On the deck cradle of a 1500 kg underwater vehicle, each saddle has an upright steel side plate just inside a main beam, its outer face flush with the beam's inner edge. The plate is 170 mm long, 210 mm high and 10 mm thick. When the ship rolls, the vehicle leans on it. Design the brace that props the plate from outside, at the middle of its length. Measure from the foot of the plate's outer face. The beam's top is level and 100 mm wide from there, but its edges are rounded by 16 mm. The brace's share of the load is 1 kN outward, 175 mm up. Crew and slings pass close by. The cradle is painted steel. There are four places per cradle, eight a year.

A triangular plate is the stiffest prop for its weight here, and S235 welds to the beam and side plate and takes the same paint. It is laser-cut from 10 mm plate, as thick as what it props.

It is 175 mm high, up to where the load acts, and 50 mm wide at the foot, half the beam's top. The rounded edge of the beam takes the first 16 mm, so only 34 mm of the foot bears. There 1 kN × 175 mm on 10 × 34² / 6 = 1927 mm³ gives 91 MPa, against a yield of 235. Stopping at half the beam's width also leaves a clear ledge outside it.

The two outer points are cut off 10 mm wide. A sharp tip would burn away under the weld and catch hands and slings. The piece is tumbled before welding, which breaks its cut edges and helps the paint to hold on them.

CAD program (CadQuery, mm):

```python
"""Saddle gusset. Its x runs outboard from the saddle's side, its y up from the beam."""

import cadquery as cq

PLATE = 10
GUSSET = 50, 175  # out from each saddle's side, and high

result = (
    cq.Workplane("XY")
    .polyline([(0, 0), (GUSSET[0], 0), (GUSSET[0], 10), (10, GUSSET[1]), (0, GUSSET[1])])
    .close()
    .extrude(PLATE)
)
```
